Each spray nozzle of our drone hangs well below its rotor, and something light has to hold it there and guide its hose.

Heights are given downward from the arm's axis. At the top, a rubber socket for a 14 mm round end runs from 26 to 72. At the bottom, a clamp collar for 14 mm runs from 175 to 194, and the nozzle's own 14 mm spigot fills it up to 185. The hose is 6 mm thick. It comes from the aircraft's side, just under the rubber, and must plug into the top of the spigot from above.

The nozzle and its cap weigh about 30 g. Crops may brush against it, and the rubber gives way when they do. Everything here gets wet with spray. There are four to an aircraft, so 4,000 a year.

Since the hose must reach the spigot from above, the holder is best a tube with the hose inside. Stock of 14 x 1 mm in 6061-T6 fits the rubber, the collar and the spigot as it comes, and its 12 mm bore passes the 6 mm hose. It is sawn to 159 mm, from 26 to 185. That puts 46 mm in the rubber and 10 mm in the collar, end to end with the nozzle. It weighs about 17 g, and the load is so small that the wall needs no more.

The hose enters through one slot on the aircraft's side, 22 mm long and 8 mm wide. It starts 5 mm below the rubber, and its length lets the hose slant in and turn downward without a kink. The slot is milled in V-blocks.

Anodising protects the tube inside and out, as spray gets into the slot too.

The part in CadQuery (millimetres):

```python
"""Drop rod. It stands on its lower end at z = 0, which lies 185 below the arm's axis, and z points up.
The hose comes in through a slot under the rubber socket, on the aircraft's side, -x."""

import cadquery as cq

THIN_WALL = 1
ROD_D, ROD_FROM, ROD_TO, ROD_PORT, ROD_SLOT = 14, -26, -185, -88, (22, 8)


def tube(d, wall, length):
    return cq.Workplane("XY").circle(d / 2).circle(d / 2 - wall).extrude(length)


slot = (
    cq.Workplane("YZ")
    .center(0, ROD_PORT - ROD_TO)
    .slot2D(*ROD_SLOT, angle=90)
    .extrude(-ROD_D)
)

result = tube(ROD_D, THIN_WALL, ROD_FROM - ROD_TO).cut(slot)
```
